Four short pins carry the jaws, two for each jaw: 400 a year. Please take the outer face of the frame's end plate as zero and measure inwards.

The pin passes through that 12 mm plate, then the jaw's boss, then an inner plate from 72 to 82 mm. All holes are 35 mm. The boss is centred at 42 mm and is 55 mm long, with a 20 mm bush in each end, of which a 2 mm flange stands outside. Outside the end plate lies a 10 mm steel flag, bolted down 48 mm from the pin; it must hold the pin in place and keep it from turning.

Each pin sees up to 50 kN as the jaws close, and the jaw swings through about 120°. Grease has to reach the boss from outside.

With a plate on each side of the boss the pin is in double shear: 50 kN / (2 × 957 mm²) = 26 MPa. From bush centre to plate centre is at most 16.5 mm, so bending is 25 kN × 16.5 mm / 4,170 mm³ = 99 MPa. A 34.9 mm pin in 42CrMo4 carries that easily.

The pin is welded into its flag, which rules out a hardened surface that the heat would soften or crack. It is turned from bar bought quenched and tempered, ground for the bushes, and preheated for the weld.

It is 100 mm long: 10 mm in the flag, 82 mm through the frame and 8 mm beyond, so the inner plate bears on full diameter past the 1 mm chamfer.

An M6 nipple seat in the outer end leads down the axis to a 4 mm outlet 42 mm inside the frame's face. That is the middle of the boss, so grease spreads to both bushes.

CAD program (CadQuery, mm):

```python
"""Pivot pin. The end plate's outer face is z = 0, and inwards is -z."""

import math
import cadquery as cq

PLAY = 0.1  # off a pin's diameter
M6_D, M6_CORE = 6, 5
DRILL_POINT = 140
FLAG_T = 10
PIVOT_D = 35
PIVOT_PIN_L = 100


def greaseway(top, depth, d):
    """A nipple's seat in a pin's end, the way down its axis, and the outlet in its side."""
    thread_depth = 8
    bore_depth = depth + 3
    point = M6_CORE / 2 / math.tan(math.radians(DRILL_POINT / 2))
    bore = (
        cq.Workplane("XZ", origin=(0, 0, top))
        .polyline([
            (0, 0),
            (M6_D / 2, 0),
            (M6_D / 2, -thread_depth),
            (M6_CORE / 2, -thread_depth),
            (M6_CORE / 2, -bore_depth),
            (0, -bore_depth - point),
        ])
        .close()
        .revolve(360, (0, 0), (0, 1))
    )
    outlet = cq.Workplane("YZ", origin=(0, 0, top - depth)).circle(4 / 2).extrude(d / 2)
    return bore.union(outlet)


result = (
    cq.Workplane("XY", origin=(0, 0, FLAG_T - PIVOT_PIN_L))
    .circle((PIVOT_D - PLAY) / 2)
    .extrude(PIVOT_PIN_L)
    .faces("|Z")
    .edges()
    .chamfer(1)
    .cut(greaseway(FLAG_T, 52, PIVOT_D))
)
```
